Design the rear wall of a steel laboratory cabinet; it closes a hood that is 1267 mm wide inside and 558.5 mm high above the deck, with 40 mm flanges turned in along its feet. Measured from the left side (seen from the front) and up from the deck, the wall takes a snap-in mains inlet with a 27.5 x 20 mm cut-out at (1190, 468) and an M5 earth stud at (1061, 437), and it must let air into an electrics bay between 935 and 1268 mm without admitting a finger. Six 4.8 mm tapping screws come up through the deck 16 mm inside the rear face, the first 84 mm from the left and the others every 206 mm; 400 walls are needed a year.

A flat closing wall with a few openings suits 1.5 mm DC01 sheet, laser-cut and bent once. The sheet is 1266.8 mm wide, which leaves 0.1 mm each side for fitting before it is welded to the hood.

Its foot turns in by 40 mm to take the deck screws in 3.8 mm pilot holes. This flange stops 42 mm short of each side and so clears the hood's own flanges.

Air enters through 154 upright slots, 25 x 5.5 mm, too narrow for a finger. They lie in two interleaved sets centred 1105 mm from the left, over the electrics. The webs between them are 4 mm across and 3.5 mm end to end, close enough to heat and cool alike under the laser. The open area is about 154 x 131 = 20,000 mm².

Three slits 1.2 mm high cross the sheet near its top. Open edges are broken 0.3 mm by hand, and the wall is powder-coated with the hood. The coat would insulate the earth stud, so a disc 12 mm across round its hole is masked on the inner face, and the stud's washer bears on bare steel.

The model, in CadQuery:

```python
"""Back. The cabinet's front face is x = 0, its outer left side y = 0, and the top of the deck z = 140."""

import cadquery as cq

CLEAR = {2.9: 3.2, 3: 3.4, 3.5: 4, 4: 4.5, 4.2: 4.5, 4.8: 5.5, 5: 5.5, 6: 6.6, 8: 9, 12: 13.5}  # hole for each screw
PILOT = {2.9: 2.2, 3.5: 2.7, 4.2: 3.3, 4.8: 3.8}  # core hole for each tapping screw
EDGE_BREAK = 0.3  # by hand, on the open cut edges of pieces that are too large to tumble
DEPTH, WIDTH, DECK_Z, TOP_Z = 686, 1270, 140, 700
SHELL_T = 1.5
SEAM = 0.2
FLANGE = 40
SLIT = 1.2
SLIT_BACK_Z = 641
BACK_SLITS = [(52, 432), (474, 906), (944, 1220)]
VENT_L, VENT_W, VENT_PITCH, VENT_COUNT, VENT_DROP = 25, 5.5, (19, 28.5), (11, 7), 10
BACK_VENT = (-DEPTH, 1105, 265)
DECK_SCREWS = [(16 - DEPTH, 84 + k * 206) for k in range(6)]
INLET, INLET_CUT, EARTH = (-DEPTH, 1190, 608), (27.5, 20), (-DEPTH, 1061, 577)


def vents():
    """Two sets of upright slots, one half a pitch aside and a little lower."""
    left, right = (
        cq.Workplane("YZ", origin=BACK_VENT)
        .center(s * VENT_PITCH[0] / 4, -s * VENT_DROP / 2)
        .rarray(*VENT_PITCH, *VENT_COUNT)
        .slot2D(VENT_L, VENT_W, 90)
        .extrude(2 * SHELL_T)
        for s in (-1, 1)
    )
    return left, right


def end_sheet():
    """The back of the shell, let into the hood, with its foot flange."""
    edge = SHELL_T + SEAM / 2
    bottom = DECK_Z + 2 * SHELL_T
    sheet = (
        cq.Workplane("XY", origin=(-DEPTH, edge, bottom))
        .box(SHELL_T, WIDTH - 2 * edge, TOP_Z - edge - bottom, centered=False)
        .edges("|X and >Z")
        .fillet(SHELL_T)
        .faces("<X")
        .edges()
        .chamfer(EDGE_BREAK)
    )
    foot = (
        cq.Workplane("XZ", origin=(0, FLANGE + 2, 0))
        .moveTo(FLANGE - DEPTH, DECK_Z)
        .hLineTo(2 * SHELL_T - DEPTH)
        .tangentArcPoint((-2 * SHELL_T, 2 * SHELL_T))
        .vLineTo(DECK_Z + FLANGE)
        .hLine(SHELL_T)
        .vLineTo(DECK_Z + 2 * SHELL_T)
        .tangentArcPoint((SHELL_T, -SHELL_T))
        .hLineTo(FLANGE - DEPTH)
        .close()
        .extrude(-(WIDTH - 2 * (FLANGE + 2)))
    )
    screws = (
        cq.Workplane("XY", origin=(0, 0, DECK_Z))
        .pushPoints(DECK_SCREWS)
        .circle(PILOT[4.8] / 2)
        .extrude(2 * SHELL_T)
    )
    return sheet.union(foot).cut(screws)


back = end_sheet()
for start, end in BACK_SLITS:
    slit = (
        cq.Workplane("YZ", origin=(-DEPTH, (start + end) / 2, SLIT_BACK_Z))
        .rect(end - start, SLIT)
        .extrude(2 * SHELL_T)
    )
    back = back.cut(slit)
for slots in vents():
    back = back.cut(slots)

openings = back.faces("<X").val().innerWires()
back = back.newObject([e for wire in openings for e in wire.Edges()]).chamfer(EDGE_BREAK)

inlet = (
    cq.Workplane("YZ", origin=INLET)
    .rect(*INLET_CUT)
    .extrude(2 * SHELL_T)
    .edges("|X")
    .fillet(2)
)
earth = cq.Workplane("YZ", origin=EARTH).circle(CLEAR[5] / 2).extrude(2 * SHELL_T)

result = back.cut(inlet).cut(earth)
```
